- Pivot for one leg of a pool cleaner's folding handle, which can also be set 42 mm forward or back. 40,000 a year.
- Stations are along the pivot axis from the machine's middle, in mm.
- Side panel: a slot 13 high and 110 long with round ends, from 198.5 in to 186.5.
- Handle leg: from 203.5 to 215, with a bore that widens outward from 29.25 to 29.5; it must not come off outward.
- Lock: an 18 mm square that slides along the axis. Its inner end is at 212.5 and moves in by 6. Its stem, 7.5 across, reaches 190. A spring 11 across pushes it out from 201.
- Pawl on the stem's end: 8 along the slot, 21 high, from 182.5 to 190.
- A keeper plate behind the panel is held by two 2.9 mm screws, 8.6 either side of the axis.
- Load: 125 N upward, and 12 N m about the axis.
- Sand and pool water.

Three jobs lie one behind the other on the axis: a tongue in the slot, a hub for the leg, and a head that keeps the leg on. I mould them as one piece of acetal, which slides on the panel without grease.

The tongue is 26 mm long, because the 110 mm slot less 84 mm of travel leaves just that; its round ends then stop against the slot's. At 12.7 mm high it has 0.15 mm of play on each side at its outer end, which the drafts of tongue and slot open to 0.37 mm at the inner end. Against 12 N m its flats press with about 36 MPa if they bear over their whole depth, and the panel's ASA yields at about 45 MPa. But the outer edge bears first, and if only the outer half of the depth bears, the pressure is about 68 MPa: the slot will yield there, so as drawn the tongue misses the 12 N m. Tongue and slot must get corners of 3 mm radius in place of their round ends. The flats are then 20 mm long, not 13.3, and the 68 MPa falls to 30; the tongue still fits within the hub and passes the leg's bore. The hub is 29 mm across and the head 34 mm.

From outside, a square pocket guides the lock and seats the spring at 201. A 7.8 mm hole passes the stem. From inside, a recess clears the pawl, and the tongue is cored to keep its walls even. Two pilot holes take the keeper's screws.

Two grooves along the hub let sand out of the pivot.

CAD program (FreeCAD, mm):

```python
"""Handle slider. Its tongue runs in the side panel's slot; the handle turns on its hub, under its head."""

import math
import FreeCAD as App
import Part
from FreeCAD import Vector

DRAFT = 1
SLOT_X = 55
SLOT_H = 13
SLOT_Y = 198.5
RACK_Y = 186.5
RACK_PITCH = 21
NOTCH_Y = 190
PAWL_W = 8
PAWL_H = 21
KEEPER_SCREW_X = 8.6
SPRING_Y = 201
SLIDER_D, SLIDER_HEAD, SLIDER_Y, STEM_D = 29, 34, (215.2, 218.7), 7.5  # hub, head, and where the head begins and ends
LOCK_W = 18


def tan(degrees):
    return math.tan(math.radians(degrees))


def outline(oblong, z, grow=0.0):
    """A closed wire around an oblong (x0, x1, y0, y1, corner radius) at height z, moved outward by grow."""
    x0, x1, y0, y1, r = oblong
    x0, x1, y0, y1, r = x0 - grow, x1 + grow, y0 - grow, y1 + grow, r + grow
    if y1 - y0 - 2 * r < 1e-6:  # round ends
        sweep = 180
        arcs = [(x0 + r, y0 + r, 90), (x1 - r, y0 + r, 270)]
    else:
        sweep = 90
        arcs = [(x0 + r, y0 + r, 180), (x1 - r, y0 + r, 270), (x1 - r, y1 - r, 0), (x0 + r, y1 - r, 90)]

    def at(arc, turn):
        angle = math.radians(arc[2] + turn)
        return Vector(arc[0] + r * math.cos(angle), arc[1] + r * math.sin(angle), z)

    edges = []
    for k, arc in enumerate(arcs):
        following = arcs[(k + 1) % len(arcs)]
        edges.append(Part.Arc(at(arc, 0), at(arc, sweep / 2), at(arc, sweep)).toShape())
        edges.append(Part.LineSegment(at(arc, sweep), at(following, 0)).toShape())
    return Part.Wire(edges)


def prism(oblong, start, end, draft):
    """An extrusion from start to end that narrows by the draft."""
    return Part.makeLoft([outline(oblong, start), outline(oblong, end, -abs(end - start) * tan(draft))], True, True)


def peg(at, d, start, end, draft):
    """A round boss or hole, d across at start, that narrows by the draft."""
    length = abs(end - start)
    return Part.makeCone(d / 2, d / 2 - length * tan(draft), length, Vector(*at, start), Vector(0, 0, end - start))


def pilot(at, start, end, d):
    """The hole for a tapping screw, drafted from its mouth at start."""
    return peg(at, d, start, end, 0.55)


def turned(corners):
    """Revolves the half section (radius, z) about Z."""
    points = [Vector(0, r, z) for r, z in corners]
    return Part.Face(Part.makePolygon(points + points[:1])).revolve(Vector(0, 0, 0), Vector(0, 0, 1), 360)


def polar(shape, angles):
    return [shape.rotated(Vector(0, 0, 0), Vector(0, 0, 1), angle) for angle in angles]


def lock_square(grow=0.0):
    half = LOCK_W / 2 + grow
    return -half, half, -half, half, 1.5 + grow


def pawl_plan(grow=0.0):
    return -PAWL_W / 2 - grow, PAWL_W / 2 + grow, -PAWL_H / 2 - grow, PAWL_H / 2 + grow, 0.8


r, length, foot, (neck, head) = SLOT_H / 2 - 0.15, SLOT_X - 2 * RACK_PITCH, SLOT_Y + 0.2, SLIDER_Y

slider = turned([(0, foot), (SLIDER_D / 2 - 0.75, foot), (SLIDER_D / 2 - 0.15, foot + 0.6), (SLIDER_D / 2, neck), (SLIDER_HEAD / 2, neck), (SLIDER_HEAD / 2 - 0.1, head), (0, head)])
slider = slider.fuse(prism((-length, length, -r, r, r), foot + 0.3, RACK_Y - 0.15, 0.5))

cuts = [
    prism(pawl_plan(0.2), NOTCH_Y + 0.2, RACK_Y - 1, -DRAFT),
    prism(lock_square(0.1), SPRING_Y, head + 1, -0.5),
    peg((0, 0), STEM_D + 0.3, SPRING_Y + 1, NOTCH_Y, -0.5),
    prism((-5.7, 5.7, -4.1, 4.1, 1), RACK_Y - 1, foot - 0.2, 0.6),  # cores the tongue
]
cuts += [pilot((x, 0), RACK_Y - 0.15, foot - 0.5, 2.3) for x in (KEEPER_SCREW_X, -KEEPER_SCREW_X)]
# grooves that clear the lock's gate
cuts += polar(prism((LOCK_W / 2 - 1, LOCK_W / 2 + 0.9, -2.5, 2.5, 0.5), SPRING_Y, head + 1, -0.6), (0, 90, 180, 270))
# and that let sand through
cuts += polar(prism((LOCK_W / 2 + 3.6, SLIDER_D, -4.5, 4.5, 1), neck, foot - 0.1, -0.6), (90, 270))

for tool in cuts:
    slider = slider.cut(tool)

result = slider.removeSplitter()
Part.show(result)
```
